Three concentric shafts turn a robot's wrist. This gear drives the outermost and carries the upper end of the next one in.

Heights are from the top of the outer shaft's 6009 bearing.
- Shaft: 45.01 mm seat up to 7 mm; 39.4 mm neck; spline, module 1, 42 teeth, from 18 to 34 mm, where it ends.
- A fixed 60 × 80 × 7 seal must run on your gear from 6 to 13 mm.
- Idler: module 2, 46 teeth, 142 mm away, covering 42 to 65 mm.
- Middle shaft: its 6906 bearing (47 mm outside) lies from 35 to 44 mm, with a 40 × 52 × 7 seal above it, both held in your gear.
- The chamber is 202 mm across.

Torque 27 N·m rated, 67 at peak, both ways, up to 1,400 rpm, in grease. 150 a year.

The centre distance leaves 96 teeth of module 2, 196 mm over the tips, so the wheel clears its chamber by 3 mm. At peak the teeth see only 67 / 0.096 = 700 N. The 20 mm face is therefore lightly loaded.

One piece of 16MnCr5 does four jobs along its hub. Its lowest 8 mm is bored to sit 0.04 mm tight on the shaft's seat, which centres it. The broached spline above takes the torque. Then come the seats for the middle shaft's bearing and seal. The outside is ground to 60 mm as the track for the lower seal, and case-hardening keeps the lip from wearing it.

The hub's foot is reduced to 53 mm, so it touches only the inner ring of the 6009.

At assembly the hub comes down against the lower seal's lip, which needs a lead-in from about 56 mm across. A plain 0.5 mm chamfer on the 60 mm track would start at 59 mm, 3 mm too wide, and could cut the lip or fold it over. So a smooth cone at 30° to the axis leads onto the track, from 56 mm across at 2.5 mm to 60 mm across at 6 mm, where the seal begins.

Above the seal the wheel is hollowed to 120 mm. That saves about 0.9 kg and leaves an 8 mm web under a thick toothed rim.

The model, in CadQuery:

```python
"""Roll wheel. z points up, and the top of the 6009 bearing, from which the brief's heights are taken, is at z = -355."""

import math
import cadquery as cq


class Teeth:
    def __init__(self, module, count, backlash):
        self.module = module
        self.count = count
        self.backlash = backlash  # by so much each tooth is thin


def polar(radius, angle):
    return radius * math.cos(math.radians(angle)), radius * math.sin(math.radians(angle))


def spaced(count, first=0):
    return [first + k * 360 / count for k in range(count)]


def stepped(start, *steps):
    """One side of a turned piece, from steps of (diameter, the z at which it ends)."""
    ends = [start, *(end for _, end in steps)]
    return [(d / 2, z) for k, (d, _) in enumerate(steps) for z in ends[k:k + 2]]


def pitch_radius(teeth):
    return teeth.module * teeth.count / 2


def tip(teeth):
    return teeth.module * (teeth.count + 2)


def root(teeth):
    return teeth.module * (teeth.count - 2.5)


def spline_bore(teeth):
    return teeth.module * (teeth.count - 1.6)


def half_tooth(teeth, radius):
    """Half the angle, in radians, that an involute tooth of 20 degrees fills at a radius."""
    pitch = pitch_radius(teeth)

    def involute(r):
        angle = math.acos(min(1, pitch * math.cos(math.radians(20)) / r))
        return math.tan(angle) - angle

    return math.pi / 2 / teeth.count - teeth.backlash / 2 / pitch + involute(pitch) - involute(radius)


def hub_teeth(spline):
    """The spaces of a hub that slides on a spline: as much wider than the pitch as its teeth are thinner."""
    return Teeth(spline.module, spline.count, -spline.backlash)


PRESS = 0.04
FIT = 0.01  # what a seat has on a bearing ring that turns under load, k5; and what a ground pin is under its bores, g5
HUB_FIT = PRESS - FIT  # by so much a wheel's bore is under the size of the bearing beside it
EDGE = 0.5
WHEEL_TEETH = Teeth(2, 96, 0.12)
ROLL_SPLINE = Teeth(1, 42, 0.01)
SPLINE_TIP_PLAY = 0.05
POD_GEARS = -56
GEAR_WIDTH = 20
ROLL_GEARS = -255 + POD_GEARS
ROLL_BEARING = -355
BEND_BEARING = -311
BEND_SEAL = BEND_BEARING + 1
HUB_PILOT = 7  # the wheel is centred on the end of the 6009's seat, which stands so far above that bearing
SEAL_CONE = (ROLL_BEARING + 2.5, ROLL_BEARING + 6)  # between these levels a smooth cone, from 56 to 60 across, opens the lower seal's lip as the hub comes down
SPLINE_START, SPLINE_END = ROLL_BEARING + HUB_PILOT + 1, BEND_BEARING - 9

outside = [
    *stepped(ROLL_BEARING, (53, SEAL_CONE[0])),
    (56 / 2, SEAL_CONE[0]),
    *stepped(SEAL_CONE[1], (60, ROLL_GEARS), (tip(WHEEL_TEETH), ROLL_GEARS + GEAR_WIDTH)),
]
inside = stepped(
    ROLL_BEARING,
    (45 - HUB_FIT, SPLINE_START),
    (spline_bore(ROLL_SPLINE), SPLINE_END),
    (47 - FIT, BEND_SEAL),
    (52, ROLL_GEARS + 8),
    (120, ROLL_GEARS + GEAR_WIDTH),
)


def section(outside, inside):
    """The half section of a turned piece, with its square outer corners chamfered."""
    corners = [cq.Vector(r, z) for r, z in outside + inside[::-1]]
    points = []
    for k, corner in enumerate(corners):
        before = (corner - corners[k - 1]).normalized()
        after = (corners[(k + 1) % len(corners)] - corner).normalized()
        if before.cross(after).z > 0.999:
            points += [corner - before * EDGE, corner + after * EDGE]
        else:
            points.append(corner)
    return [(p.x, p.y) for p in points]


def hob(blank, teeth, start, end):
    """Cuts involute teeth, the first on +x."""
    radii = [root(teeth) / 2, pitch_radius(teeth) - 0.1 * teeth.module, tip(teeth) / 2 + 0.1]
    flank = [(r, 180 / teeth.count - math.degrees(half_tooth(teeth, r))) for r in radii]
    left = [polar(r, a) for r, a in flank]
    right = [polar(r, -a) for r, a in flank]
    space = (
        cq.Workplane("XY", origin=(0, 0, start))
        .moveTo(*left[0])
        .threePointArc(left[1], left[2])
        .lineTo(radii[-1] + 1, 0)
        .lineTo(*right[2])
        .threePointArc(right[1], right[0])
        .close()
        .extrude(end - start)
        .val()
    )
    spaces = [space.rotate((0, 0, 0), (0, 0, 1), a) for a in spaced(teeth.count, 180 / teeth.count)]
    return blank.cut(cq.Workplane(obj=cq.Compound.makeCompound(spaces)))


gear = (
    cq.Workplane("XZ")
    .polyline(section(outside, inside))
    .close()
    .revolve(360, (0, 0, 0), (0, 1, 0))
)
gear = hob(gear, WHEEL_TEETH, ROLL_GEARS, ROLL_GEARS + GEAR_WIDTH)

broach = (
    cq.Workplane("XY", origin=(0, 0, SPLINE_START))
    .circle(tip(ROLL_SPLINE) / 2 + SPLINE_TIP_PLAY)
    .extrude(SPLINE_END - SPLINE_START)
)
broach = hob(broach, hub_teeth(ROLL_SPLINE), SPLINE_START, SPLINE_END)

result = gear.cut(broach)
```
